Design the right half of the housing over a spraying drone's electronics and battery; 60 are needed a year. It meets the left half at the drone's middle plane; two brackets, glued inside across this seam at nose and tail, carry both halves on the upper plate. Measured from the centre at arm height, with x aft, it covers two octagonal plates, 234 mm across, from 28 below to 28 above, and stands round a battery whose handle reaches 157 up. A battery tray, 103 wide and reaching from x = -84 to 192, must go in from above afterwards. Two 40 mm arm tubes leave at 45 degrees, one forward and one aft, and the housing is lowered over them. The battery stands up through the top opening, under a removable roof. The roof has a hook under the opening's front edge, 46 to 57 from the middle, and its tail is held by two 10 mm magnets, 2 mm thick, at x = 268 and 294, 44 and 22 from the middle. A nose cover takes M3 screws at x = -238 and -180, 40 and 64 from the middle. It lives in sun, spray mist and rinsing water.

The housing must be light, keep spray out and let the tray pass. At 60 a year I vacuum-form it from ABS, 2 mm thick, over one raised tool, then trim and paint it against the sun.

Nose and tail slope under, so the shell is about 335 mm long at its hem and 585 above. Formed in one piece it would lock on its tool. As a half it comes off sideways, and the faces that run across have 2.7 to 3.5 degrees of draft for that.

The hem lies 28 mm below the arms, level with the lower plate. Hoods reach 198 mm out along the arms and blend into the flanks through coves. Their slots are 41.5 mm wide and open downward, so the shell drops over the tubes with 0.75 mm a side.

The top opening reaches 58 mm from the seam, 6.5 more than the tray needs. The magnets sit flush in holes of 10.1 mm. A shallow chevron is sunk into the shoulder.

CAD program (build123d, mm):

```python
"""Right canopy. x runs aft and z up from the ground, with the arms' axes at ARM_Z; the seam is y = 0. The left half, on the near side (-y), is built and then mirrored."""

import functools
import math
from build123d import *

SIDES = (-1, 1)
CLEAR = {3: 3.4, 4: 4.5, 5: 5.5}  # clearance holes by thread
ARM_Z = 535
ARM_ANGLES = (225, 315, 45, 135)
SKIN, CREASE, HEM_Z = 2, 9, 507
DRAFT, DRAFT_FROM, RIM = 3.5, 70, 4  # the faces that run across rise toward the seam
CHEEK, BROW, PEAK, HIP, NOSE, TAIL = (0, -166, 537), (-190, -90, 674), (29, -76, 713), (114, -112, 650), (-260, -58, 648), (313, -46, 678)
FLANK = 162  # the upright flank's distance from the middle
CHIN, BELLY = ((-266, 594), (-150, HEM_Z)), ((310, 636), (152, HEM_Z))
RIDGE = [(-270, 642), (-166, 683), (28, 714), (155, 623), (320, 680)]
BOSS_END, BOSS_ROOT, BOSS_R, BOSS_TAPER, BOSS_LOW = 198, 86, 30, 14, -70  # the hood over an arm, along and about its axis
BOSS_EDGE, BOSS_FLARE, ARM_SLOT = 4, 1.1, 41.5  # the flare of the far side
BLEND_REACH, BLEND_SHARE, BLEND_SINK = 20, 0.85, 0.15  # the cove into the flank; where a hood is short, it takes this share of its length
BLEND_FADE = {45: (0.85, 0), 30: (0.6, 0.2), 15: (0.3, 1.5)}  # it dies away on the far side: by angle above the arm's level, its share and how far it sinks
SWAGE = [(-150, 668, -0.4), (-120, 671.5, 0.7), (-90, 675, 1.7), (-60, 679, 2.7), (-30, 683, 3.7), (-5, 686.5, 4.4), (15, 687, 4.6), (35, 682, 4.3), (55, 672, 3.2), (75, 660.5, 1.5), (95, 649, -0.4)]  # the chevron on the shoulder: x, z, depth
SWAGE_FLANK, SWAGE_REACH = 24, 16
TOP_WAY_X, TOP_WAY_HALF, TOP_WAY_CUT = (-136, 195), 58, 20  # the opening under the roof
MAGNET_D = 10
MAGNETS = ((268, 44), (294, 22))
NOSE_SCREWS = ((-238, 40), (-180, 64))


def sin(angle):
    return math.sin(math.radians(angle))


def cos(angle):
    return math.cos(math.radians(angle))


def tan(angle):
    return math.tan(math.radians(angle))


def height_on(line, x):
    (x0, z0), (x1, z1) = next((a, b) for a, b in zip(line, line[1:]) if x <= b[0])
    return z0 + (z1 - z0) * (x - x0) / (x1 - x0)


def spot(place, *at):
    return (place * Pos(*at)).position


def way(place, *direction):
    return spot(place, *direction) - place.position


ARMS = [Pos(0, 0, ARM_Z) * Rot(0, 0, angle) for angle in ARM_ANGLES]


def facet(a, b, c, inside):
    """The plane through three corners, looking away from a point inside."""
    normal = (Vector(b) - Vector(a)).cross(Vector(c) - Vector(a))
    return Plane(a, z_dir=normal if normal.dot(Vector(a) - Vector(inside)) > 0 else -normal)


def slope(a, b, inside):
    """A facet square to the XZ plane, through two (x, z) corners."""
    return facet((a[0], 0, a[1]), (b[0], 0, b[1]), (a[0], 1, a[1]), inside)


def flipped(plane, x=1, y=1):
    o, n = plane.origin, plane.z_dir
    return Plane((o.X * x, o.Y * y, o.Z), z_dir=(n.X * x, n.Y * y, n.Z))


def faceted(facets, radius, inset=0):
    """What lies behind all facets, its edges rounded; with inset, the room inside a wall of that thickness."""
    with BuildPart() as piece:
        Box(2000, 2000, 2000)
        for plane in facets:
            split(bisect_by=plane.offset(-radius), keep=Keep.BOTTOM)
        offset(amount=radius - inset)
    return piece.part


MIDDLE = (0, 0, 600)
DIAMOND = facet(CHEEK, BROW, PEAK, MIDDLE)


def crown(y):
    return (DRAFT_FROM - abs(y)) * tan(DRAFT)


def on_ridge(x, y):
    """A place on the canopy's top, square to its slope and crown."""
    rise, fall = height_on(RIDGE, x + 1) - height_on(RIDGE, x), crown(y - 0.5) - crown(y + 0.5)
    return Plane((x, y, height_on(RIDGE, x) + crown(y)), x_dir=(1, 0, rise), z_dir=(-rise, fall, 1)).location


MAGNET_SEATS = [on_ridge(x, side * y) for x, y in MAGNETS for side in SIDES]
NOSE_SEATS = [on_ridge(x, side * y) for x, y in NOSE_SCREWS for side in SIDES]


def under(line, lift=0):
    """The near half of all that lies below a side profile, lifted by so much; it runs on a little past the middle."""
    with BuildPart() as piece:
        with BuildSketch(Plane.XZ.offset(-10)) as side, Locations((0, crown(0) + 10 * tan(DRAFT))):
            Polygon((line[0][0], 400), (line[-1][0], 400), *reversed(line), align=None)
            fillet(side.vertices().filter_by_position(Axis.X, line[0][0] + 1, line[-1][0] - 1), 20)
            if lift:
                offset(amount=lift, kind=Kind.INTERSECTION)
        extrude(amount=220, dir=(0, -1, -tan(DRAFT)))
    return piece.part


def boss_radii(x, inset):
    """A hood's radius at that place along its arm, and its reach to the far side."""
    return BOSS_R + (BOSS_END - x) * tan(BOSS_TAPER) - inset / cos(BOSS_TAPER), BOSS_R + (BOSS_END - x) * BOSS_FLARE - inset * math.hypot(1, BOSS_FLARE)


def arm_boss(inset):
    """The hood over the near rear arm: round above the tube, straight down to the hem, flared on its far side."""
    with BuildPart() as piece:
        for x in (BOSS_END - inset, BOSS_ROOT):
            r, far = boss_radii(x, inset)
            with BuildSketch(Plane.YZ.offset(x)):
                with BuildLine():
                    CenterArc((0, 0), r, 90, 90)
                    EllipticalCenterArc((0, 0), far, r, start_angle=0, arc_size=90)
                    Polyline((-r, 0), (-r, BOSS_LOW), (far, BOSS_LOW), (far, 0))
                make_face()
        loft(ruled=True)
        fillet(piece.faces().sort_by(Axis.X)[-1].edges().sort_by(Axis.Z)[1:], BOSS_EDGE - inset)
    return ARMS[1] * piece.part


def boss_blend(flank, inset):
    """The cove through which the near rear hood flows into a flank."""
    wall, sections = flank.offset(-inset - BLEND_SINK), []

    def on_boss(x, angle, drop, depth):
        r, far = boss_radii(x, depth)
        return spot(ARMS[1], x, (r if angle > 90 else far) * cos(angle), r * sin(angle) - drop)

    def foot(angle, drop, depth):
        rim = on_boss(BOSS_END, angle, drop, depth)
        return rim, Axis(rim, on_boss(BOSS_ROOT, angle, drop, depth) - rim).intersect(flank.offset(-depth))

    for angle, drop in [*((180, drop) for drop in range(60, 0, -12)), *((angle, 0) for angle in range(180, 0, -15))]:
        (rim, corner), (share, sink) = foot(angle, drop, 0), BLEND_FADE.get(angle, (1, 0))
        reach = min(BLEND_REACH, (rim - corner).length * BLEND_SHARE) * share
        rim, corner = foot(angle, drop, inset + BLEND_SINK + sink)
        up, out = (rim - corner).normalized(), way(ARMS[1], 0, cos(angle), sin(angle)).project_to_plane(Plane((0, 0, 0), z_dir=wall.z_dir)).normalized()
        reach += inset / tan(up.get_angle(out) / 2)
        cove = Edge.make_bezier(corner + up * reach, corner, corner + out * reach)
        sections.append(Wire([cove, *Wire.make_polygon([cove @ 1, corner - (up + out).normalized() * 6, cove @ 0], close=False).edges()]))
    return Solid.make_loft(sections)


def drafted(plane):
    return Plane(plane.origin - Vector(0, DRAFT_FROM, 0), z_dir=plane.z_dir + Vector(0, -tan(DRAFT), 0))


def on_diamond(x, z):
    n, o = DIAMOND.z_dir, DIAMOND.origin
    return Vector(x, o.Y - (n.X * (x - o.X) + n.Z * (z - o.Z)) / n.Y, z)


def swage(inset):
    """The vee that sinks the chevron into the shoulder; it runs out to a point at both ends."""
    normal = DIAMOND.z_dir
    across, sections = normal.cross(Vector(1, 0, 0)).normalized() * SWAGE_REACH, []
    for x, z, depth in SWAGE:
        root = on_diamond(x, z) - normal * (depth + inset / cos(SWAGE_FLANK))
        sections.append(Wire.make_polygon([root, *(root + across * side + normal * (SWAGE_REACH * tan(SWAGE_FLANK)) for side in SIDES)]))
    return Solid.make_loft(sections)


@functools.cache
def canopy_form(inset):
    """The left half as its tool shapes it, before hem and seam are trimmed."""
    fore, aft = facet(CHEEK, BROW, NOSE, MIDDLE), facet(CHEEK, HIP, TAIL, MIDDLE)
    flanks = [DIAMOND, fore, aft, Plane((0, -FLANK, 0), z_dir=(0, -1, 0))]
    ends = [slope(*CHIN, MIDDLE), slope(*BELLY, MIDDLE), slope(CHIN[0], NOSE[::2], MIDDLE), slope(BELLY[0], TAIL[::2], MIDDLE)]
    limits = [Plane.XY.offset(PEAK[2] + 30), Plane((0, 0, HEM_Z - 50), z_dir=(0, 0, -1)), Plane((0, 40, 0), z_dir=(0, 1, 0))]
    hull, rear, top = faceted([*flanks, *map(drafted, ends), *limits], CREASE, inset), arm_boss(inset), under(RIDGE, -inset)
    bosses, coves = [rear, mirror(rear, Plane.YZ)], [boss_blend(aft, inset), mirror(boss_blend(flipped(fore, x=-1), inset), Plane.YZ)]
    chevron = swage(inset)
    with BuildPart() as form:
        add(hull)
        add(top, mode=Mode.INTERSECT)
        fillet([edge for edge in new_edges(hull, top, combined=form.part) if edge.center().Y < 9], RIM - inset)
        add(bosses)
        add(coves)
        split(bisect_by=drafted(Plane((0, 0, HEM_Z - 15), z_dir=(0, 0, -1))), keep=Keep.BOTTOM)
        add(chevron, mode=Mode.SUBTRACT)
    return form.part


def top_way():
    """The cut that opens the top, seen from the side."""
    first, last = TOP_WAY_X
    with BuildSketch() as cut:
        with BuildLine():
            Polyline(*[(x, height_on(RIDGE, x) + 1) for x in (first, *(x for x, _ in RIDGE if first < x < last), last)])
            offset(amount=TOP_WAY_CUT / 2)
        make_face()
    return cut.sketch


def arm_slot():
    with BuildSketch() as slot, Locations((0, -30)):
        SlotCenterToCenter(60, ARM_SLOT, rotation=90)
    return slot.sketch


@functools.cache
def make_left_canopy():
    outer, inner = canopy_form(0), canopy_form(SKIN)
    with BuildPart() as piece:
        add(outer)
        add(inner, mode=Mode.SUBTRACT)
        split(bisect_by=Plane.XY.offset(HEM_Z))
        split(bisect_by=Plane.XZ)
        extrude(Plane.XZ * top_way(), amount=TOP_WAY_HALF, both=True, mode=Mode.SUBTRACT)
        for arm in ARMS[:2]:
            extrude(arm * (Plane.YZ.offset(BOSS_END) * arm_slot()), amount=SKIN + 1, both=True, mode=Mode.SUBTRACT)
        for seats, d in ((MAGNET_SEATS, MAGNET_D + 0.1), (NOSE_SEATS, CLEAR[3])):
            with Locations(*seats[::2]):
                Cylinder(d / 2, 8, mode=Mode.SUBTRACT)
    return piece.part


result = mirror(make_left_canopy(), Plane.XZ)
```
